In a mower's height adjustment, a moulded arm carries the cutter deck and hangs from a link with two legs. This part joins them. x runs from the arm's left outer face.
- The arm is 124.4 mm wide, with ribs across that width. Their slots are 6.2 mm high and let the part move 1.7 mm along the arm.
- The link's legs stand at x = 46.0 to 48.2 and 84.2 to 86.4, right beside ribs at 49.4 to 53.0 and 79.4 to 83.0. Their slots, 6.2 mm wide, let it rise 17 mm.
- Only the arm's two outer faces can be reached for fixing. It goes in from the left and must come out for service.
- Load: 40 N from the deck, 130 N in jolts, shared by the legs.
- The arm swings 15° each way, in wet clippings.
- 20,000 a year.

Since only the outer faces can be reached, one pin runs through the whole arm, with a head on the left and an E-clip on the right. Head and clip are 124.8 mm apart, which leaves 0.4 mm of play, so the arm isn't pinched.

The slots call for 6 mm with 0.2 mm of play. That is ample: each leg pulls 65 N in a jolt, about 4 mm from the nearest rib's middle, which makes 65 × 4 / 21 = 12 MPa. On the 2.2 mm leg the pressure is 65 / (6 × 2.2) = 5 MPa, fair for a moulded part that moves slowly.

304 stainless stays smooth in wet grass, where rust would stop it from sliding. The 10 mm head is too wide for the slots. The clip's groove is 5 mm across, and a chamfered tip finds its way from rib to rib. Cold heading suits a plain shank with a head; the groove is turned afterwards.

CAD program (CadQuery, mm):

```python
"""Lift pin, drawn upright: its head's underside is at z = 0, and the shank runs down from there, which is toward the arm's right.
The x values below count from the mower's middle, 18.2 mm to the right of the arm's left outer face."""

import cadquery as cq

TOWER_LEFT = -19
TOWER_RIGHT = 107
PIN_D = 6
ARM_RIBS = (TOWER_LEFT + 2.6, 8, 33, 63, 84, TOWER_RIGHT - 2.6)


def pin_profile(d, grip, groove):
    """The head stands on z = 0; an E-clip's groove follows the grip."""
    r, tip, end = d / 2, -grip - 3.5, -grip - (0.75 if groove < 7 else 0.95)
    return [(0, tip), (r - 0.5, tip), (r, tip + 0.5), (r, end), (groove / 2, end), (groove / 2, -grip), (r, -grip), (r, 0), (r + 2, 0), (r + 2, 1.8), (r + 1.6, 2.2), (0, 2.2)]


LIFT_PIN = (ARM_RIBS[0] - 2, ARM_RIBS[-1] + 2)
d = PIN_D
grip = LIFT_PIN[1] - LIFT_PIN[0]
groove = 5

pin = (
    cq.Workplane("XZ")
    .polyline(pin_profile(d, grip, groove))
    .close()
    .revolve(360, (0, 0), (0, 1))
)

result = pin
```
